A laser scan head hangs from a crossbeam above a moving table, and one of these stands under each end of the beam. Datum: middle of the underside; x along the beam, z up.
- The beam's underside lies at z = 250. It is 50 mm deep in y, with slots 6.5 mm wide along x at y = ±12.5.
- Four bought anchors pull the beam down. Their bodies, 14 mm in diameter, go in level from x = ±50 at y = ±12.5, z = 239.7, and need 9.6 mm of depth. Their M5 screws run up into the beam's slots, 5 mm in from those faces.
- Two foot brackets bear on the faces at y = ±25. Their M6 slot nuts sit at x = 12.5 and 37.5, z = 12.5 and 37.5, mirrored in x at the other end of the beam.
- Load: 60 N down and 3.5 N m tipping forwards.
- Make 50 a year, all alike.

Slot nuts on two faces and anchor screws on the other two all ask for lengthwise slots, so I start from 100 x 50 T-slot profile in 6063-T6. A milled or welded post would need every one of those seats cut. The load is small; the interfaces settle the section.

The profile's slots lie 25 mm apart, which puts them at y = ±12.5 on the narrow sides and x = ±12.5 and ±37.5 on the wide ones. The section is symmetrical, so one part serves both ends.

It is sawn to 250 mm. The only machining is four counterbores of 14.2 mm, 9.6 mm deep, on the narrow sides. They give the anchor bodies 0.2 mm of play and leave 3.2 mm of metal up to the sawn end. The anchor screws run in the profile's own slots, so nothing is drilled lengthwise. It needs no further finish.

The model, in CadQuery:

```python
"""Post."""

import cadquery as cq

BOTH = (-1, 1)


def row(count, pitch):
    return [(k - (count - 1) / 2) * pitch for k in range(count)]


def mirrored(half):
    """A section that is symmetric about its second axis, from its right half."""
    return [*half, *[(-x, y) for x, y in reversed(half)]]


GRID = 25
PROFILE_W, PROFILE_D, PROFILE_R, CORE_D, CORE, WEB = 100, 50, 1.5, 4.2, 8.6, 2.2
SLOT_W, SLOT_LIP, SLOT_ROOM, SLOT_SHOULDER, SLOT_FLOOR, SLOT_DEPTH = 6.5, 2.2, 14, 3.9, 5.4, 8.2
SLOT = mirrored([(SLOT_W / 2, 0), (SLOT_W / 2, SLOT_LIP), (SLOT_ROOM / 2, SLOT_LIP), (SLOT_ROOM / 2, SLOT_SHOULDER), (SLOT_FLOOR / 2, SLOT_DEPTH)])
PROFILE_CORES = [(x, y) for x in row(4, GRID) for y in row(2, GRID)]
POST_H = 250
ANCHOR_SEAT = 14.2
ANCHOR_DEPTH = 9.6
ANCHOR_DROP = 10.3


def around_profile(side):
    """Joins what side(half length, distance from the middle, cells) gives for the four faces."""
    points = []
    for turn, (long, deep) in enumerate([(PROFILE_W, PROFILE_D), (PROFILE_D, PROFILE_W)] * 2):
        c, s = [(1, 0), (0, 1), (-1, 0), (0, -1)][turn]
        points += [(c * x - s * y, s * x + c * y) for x, y in side(long / 2, deep / 2, long // GRID)]
    return points


def slotted_side(half, out, cells):
    return [(half, out), *[(x + t, out - d) for x in reversed(row(cells, GRID)) for t, d in SLOT]]


def hollow_side(half, out, cells):  # the profile's hollow
    tip, root = (GRID - SLOT_ROOM) / 2 - WEB, (GRID - CORE) / 2
    bay = mirrored([(root, GRID - root), (root, SLOT_DEPTH + 1.5), (tip, SLOT_DEPTH + 1.5 - root + tip), (tip, WEB)])
    return [(x + t, out - d) for x in reversed(row(cells - 1, GRID)) for t, d in bay][:-1]


PROFILE_OUTLINE, PROFILE_HOLLOW = around_profile(slotted_side), around_profile(hollow_side)


def at_corner(edge):
    middle = edge.Center()
    return abs(middle.x) + abs(middle.y) > (PROFILE_W + PROFILE_D) / 2 - 1


def profile(length):
    return (
        cq.Workplane("XY")
        .polyline(PROFILE_OUTLINE).close()
        .polyline(PROFILE_HOLLOW).close()
        .pushPoints(PROFILE_CORES).circle(CORE_D / 2)
        .extrude(length)
        .edges("|Z").filter(at_corner).fillet(PROFILE_R)
    )


post = profile(POST_H)
for k in BOTH:
    seats = (
        cq.Workplane("YZ", origin=(k * PROFILE_W / 2, 0, POST_H - ANCHOR_DROP))
        .pushPoints([(y, 0) for y in row(2, GRID)])
        .circle(ANCHOR_SEAT / 2)
        .extrude(-k * ANCHOR_DEPTH)
    )
    post = post.cut(seats)

result = post
```
